Oil from the cooler comes back into the mulcher's hydraulic tank at 69 L/min. If it falls onto the surface it foams, and if it comes out beside the suction mouths the pumps draw it in again, hot and full of air. Design the line inside the tank that prevents both.

Datum: the inside of the tank's rear wall, at floor level, on the tank's centreline. The oil enters through a 31 mm bore, 44 mm to the left and 370 mm up. Inside, the tank is 310 mm long, 250 mm wide and 434 mm high. Three suction tubes, 35 mm thick, enter 185 mm up, at 88 mm left, in the middle and 88 mm right. Their mouths open downward 160 mm from the rear wall, 25 mm above the floor.

It stays in oil at about 70 °C and can't be reached once the tank is closed.

The oil has to travel forward above the suction tubes and then down, so one tube with one bend does it. I bend it from 35 × 2 mm S235 tube and weld it to the rear wall, since nobody can tighten a joint in there later.

Its bore is 31 mm, the same as the entry, so there is no step. The oil runs at 0.00115 m³/s / 0.000755 m² = 1.5 m/s.

The tube goes 180 mm straight, turns down through 90° on a 90 mm radius and drops another 180 mm. Its mouth then stands 270 mm from the rear wall, 110 mm beyond the suction mouths, and 100 mm above the floor, deep under the oil. To the front wall 22 mm remain.

Being submerged, it needs no paint, which could flake into the pumps.

CAD program (CadQuery, mm):

```python
"""Return tube. The origin is the middle of its inlet, on the inside of the tank's rear wall; x points forward and y down."""

from math import cos, radians, sin
import cadquery as cq

CROSS = "YZ"
DIP_TUBE_WALL = 2
MAIN_TUBE_D = 35
RETURN_TUBE = (180, 90, 90, 180)


def polar(radius, angle, centre=(0, 0)):
    return centre[0] + radius * cos(radians(angle)), centre[1] + radius * sin(radians(angle))


def crook(run, radius, turn, end):
    """A line along x, a bend to the left and a last straight."""
    return (
        cq.Workplane("XY")
        .lineTo(run, 0)
        .tangentArcPoint(polar(radius, turn - 90, (run, radius)), relative=False)
        .polarLine(end, turn)
    )


def bent_pipe(d, wall, *line):
    return cq.Workplane(CROSS).circle(d / 2).circle(d / 2 - wall).sweep(crook(*line))


result = bent_pipe(MAIN_TUBE_D, DIP_TUBE_WALL, *RETURN_TUBE)
```
